Hot-melt glue sets in the needle unless heat follows it down. This part takes heat from an aluminium barrel at up to 130 °C and brings it to within 4 mm of the needle's tip. All heights are measured downward from the barrel's flat shoulder. An M16 × 1 thread projects 8 mm from the shoulder; its first 2 mm, next to the shoulder, are relieved to 14.6 mm in diameter. The needle's hub, a hexagon 7 mm across flats, reaches 16 mm and then tapers to the tube, 0.9 mm thick, which ends at 24 mm. The hub's cone may seat 0.9 mm higher or lower. A guard with a 24 mm hole surrounds the part from 1.5 to 8 mm. Needles are changed often, so the part must come off with a spanner while hot. Make 300 a year.

Heat enters through the thread and the shoulder, so the cap screws up hard against the shoulder. Brass C360 conducts well, machines quickly and does not gall on the aluminium thread after many hot changes.

The cap is 21 mm long, which leaves 3 mm of needle bare, or 3.9 mm with the hub seated low. A 1.5 mm hole lets the tube through, and the outside tapers to 7 mm so that the needle can get close to raised edges on the work.

Inside, a 9 mm bore clears the hexagon's 8.1 mm corners. Its floor lies 1.3 mm below the hub, more than the 0.9 mm by which the hub may sit low; otherwise the cap would push the needle off its seat.

The 22 mm body passes the guard with 1 mm all round. Two flats, 19 mm apart, take the spanner below the guard. The cap is turned, drilled and tapped from bar, and the flats are milled.

The model, in CadQuery:

```python
"""Nozzle cap. Screws against the barrel and carries its heat to within 4 of the needle's tip; with it off, the needle's hub stands free.

Heights rise along z, and the barrel's shoulder lies at z = 8."""

import cadquery as cq

LEAD_IN = 0.5  # chamfer on the outer edge of the upper end
BARREL_Z = 8
NOSE_THREAD = 16
NOSE_PITCH = 1
NOZZLE_D, NOZZLE_FLATS, NOZZLE_FLATS_TOP, NOZZLE_CONE, NOZZLE_END, NOZZLE_TIP = 22, 19, 1, -5, -13, 7
NOZZLE_THREAD_L, NOZZLE_BORES, NOZZLE_HOLE = 9, [(NOSE_THREAD - NOSE_PITCH, 11), (9, 17)], 1.5  # the needle's hub has room wherever its Luer cone seats


def both(x, y):
    return [(-x, y), (x, y)]


def spin(profile):
    """Revolves a profile of (diameter, height) about z."""
    return (
        cq.Workplane("XZ")
        .polyline([(d / 2, z) for d, z in profile])
        .close()
        .revolve(360, (0, 0, 0), (0, 1, 0))
    )


cap = spin([(NOZZLE_HOLE, NOZZLE_END), (NOZZLE_TIP, NOZZLE_END), (NOZZLE_D, NOZZLE_CONE), (NOZZLE_D, BARREL_Z - LEAD_IN), (NOZZLE_D - 2 * LEAD_IN, BARREL_Z), (NOZZLE_HOLE, BARREL_Z)])

for d, depth in NOZZLE_BORES:
    bottom = BARREL_Z - depth
    cap = cap.cut(spin([(0, BARREL_Z), (d, BARREL_Z), (d, bottom), (0, bottom - 0.3 * d)]))

thread = cq.Workplane("XY", origin=(0, 0, BARREL_Z)).circle(NOSE_THREAD / 2).extrude(-NOZZLE_THREAD_L)
cap = cap.cut(thread)

flats = (
    cq.Workplane("XY", origin=(0, 0, NOZZLE_END))
    .pushPoints(both((NOZZLE_FLATS + NOZZLE_D) / 2, 0))
    .rect(NOZZLE_D, NOZZLE_D)
    .extrude(NOZZLE_FLATS_TOP - NOZZLE_END)
)
cap = cap.cut(flats)

result = cap
```
